Each channel of our pipetting robot ends in a nozzle that picks up a disposable tip, seals it and passes air to it. Please design this nozzle. There are eight in a machine, 1200 a year.

Heights are from its lower end.
- Tip: mouth 5.2 mm, narrowing by 0.07 mm per mm. It seats 7 mm deep, with up to 20 N.
- Ejector sleeve: bore 6 mm, 13 mm long, resting from 8 to 21 mm. It slides down 5 mm to strip the tip, and a spring returns it against the nozzle, which must stop it at 21 mm.
- Pump barrel: 8 mm outside, lower face at 23 mm, with a 5 mm bore, 7 mm deep. The joint must be airtight and is never opened.

Tips stand 9 mm apart, so nothing may be wider than the barrel. The nozzle is wiped with 70% ethanol.

Everything here is round and on one axis, so I turn it from stainless 303, which cuts cleanly and withstands ethanol. Cone and shank are cut in one chucking, so the tip hangs in line with the sleeve.

The cone copies the tip's taper of 0.07 mm per mm. At 7 mm depth the tip's bore is 5.2 - 0.49 = 4.71 mm; the cone, without its chamfer, measures 4.75 mm there. That 0.04 mm of press makes the seal, and it is gone after less than 1 mm of stripping. A short chamfer, starting at 4.25 mm, finds the mouth.

Above the 10 mm cone, a 5.95 mm shank guides the sleeve with 0.05 mm of play. An 8 mm flange from 21 to 23 mm stops the sleeve and seats on the barrel.

The spigot is 4.97 mm across and 6 mm long. Its 0.03 mm of play is for retaining compound, which also seals. A 2.5 mm bore carries the air and leaves nearly 0.9 mm of wall at the thin end.

The model, in OpenSCAD:

```openscad
// Mandrel.

$fn = 96;

CONE_D = 4.75;
CONE_L = 10;
TIP_TAPER = 0.07;
TIP_SEAT = 7;
SHANK_D = 5.95;
AIR_D = 2.5;
SLEEVE_Z = TIP_SEAT + 1;
SLEEVE_H = 13;
BARREL_Z = 23;
SPIGOT_D = 5;
SPIGOT_L = 6;
BOND = 0.03;
BARREL_D = 8;
MANDREL = [[CONE_D - 0.5, 0], [CONE_D + 0.4 * TIP_TAPER, 0.4], [CONE_D + CONE_L * TIP_TAPER, CONE_L], [SHANK_D, CONE_L + 0.5],
           [SHANK_D, SLEEVE_Z + SLEEVE_H], [BARREL_D, SLEEVE_Z + SLEEVE_H], [BARREL_D, BARREL_Z], [SPIGOT_D - BOND, BARREL_Z],
           [SPIGOT_D - BOND, BARREL_Z + SPIGOT_L - 0.8], [SPIGOT_D - 0.6, BARREL_Z + SPIGOT_L]];
eps = 0.01;

module disc(d, z0, z1) {
    translate([0, 0, min(z0, z1)])
        cylinder(d = d, h = abs(z1 - z0));
}

// A solid of revolution about z, from diameters and heights.
module turned(outline) {
    rotate_extrude()
        polygon(concat(
            [[0, outline[0][1]]],
            [for (p = outline) [p[0] / 2, p[1]]],
            [[0, outline[len(outline) - 1][1]]]
        ));
}

difference() {
    turned(MANDREL);
    disc(AIR_D, -eps, BARREL_Z + SPIGOT_L + eps);
}
```
